A rock breaker's hammer hangs from two pins: it swings on one, and a link pushes the other to tilt it. Two of these parts join the pins to the hammer's top plate.

- The pins are 440 mm apart, 70 mm in diameter, and both 165 mm from the top plate.
- The two parts stand 282 apart inside, with the arm's end and the link between them.
- Each pin is held by welded collars, whose spigots of 90 mm pass through this part.
- The top plate reaches 40 mm beyond one pin's axis and 70 beyond the other's.
- The link pushes its pin with up to 108 kN on each part, and pulls with up to 74.
- Every blow of 1.5 kJ shakes it.
- Two per machine, 60 a year.

I use 30 mm S355 plate, flame cut. Round each pin the outline has a radius of 80. With a hole of 90.3 for the spigot, 35 mm is left on each side, so 108 kN gives about 52 MPa across the hole before the welded collar helps. The spigot reaches through the full thickness and can be welded well, and the pin's bore is finished in the collar. The ear's two holes still need machining: the spigot has only 0.3 mm of play in them, and a flame cut through 30 mm plate strays by more than that. They are cut at about 84 and bored to 90.3; the outline stays as cut.

The foot is 520 long, from 25 beyond one pin to 55 beyond the other. It ends 15 mm short of the top plate's edges, which leaves room to carry the weld round the ends. Between the pins the free edge is hollowed to a 300 radius, without a sharp corner, and 195 mm of plate remains there.

The part in OpenSCAD (millimetres):

```openscad
// Ear.

$fn = 192;

BRACKET_L = 440;
MID = 70;
ROOT_GAP = 0.3;
SPIGOT_WALL = 10;
EAR_T = 30;
EAR_R = 80;
EAR_DROP = 165;
eps = 0.1;

function toward(angle) = [cos(angle), sin(angle)];

// Heading of a belt's run from circle a to circle b.
function heading(a, b) =
    atan2(b[1] - a[1], b[0] - a[0])
    + asin((a[2] - b[2]) / norm([b[0] - a[0], b[1] - a[1]]));

// Signed turn between two headings, from -180 to 180.
function turn(from, to) = (to - from + 900) % 360 - 180;

// Points round circle c, from the run that arrives to the run that leaves.
function bend(c, from, to) =
    let (
        sweep = turn(from, to),
        steps = max(1, ceil($fn * abs(sweep) / 360))
    )
    c[2] == 0
        ? [[c[0], c[1]]]
        : [for (i = [0 : steps])
            [c[0], c[1]] + c[2] * toward(from - 90 + sweep * i / steps)];

// A plate's outline, anticlockwise round circles [x, y, r]; r = 0 makes a corner,
// a negative r a hollow.
module belt(circles) {
    n = len(circles);
    polygon([
        for (i = [0 : n - 1])
            let (
                before = circles[(i + n - 1) % n],
                c = circles[i],
                after = circles[(i + 1) % n]
            )
            each bend(c, heading(before, c), heading(c, after))
    ]);
}

module ear() {
    difference() {
        linear_extrude(EAR_T)
            belt([
                [EAR_DROP, -25, 0],
                [EAR_DROP, BRACKET_L + 55, 0],
                [0, BRACKET_L, EAR_R],
                [-330, BRACKET_L / 2, -300],
                [0, 0, EAR_R]
            ]);
        for (y = [0, BRACKET_L])
            translate([0, y, -eps])
                cylinder(r = (MID + ROOT_GAP) / 2 + SPIGOT_WALL, h = EAR_T + 2 * eps);
    }
}

ear();
```
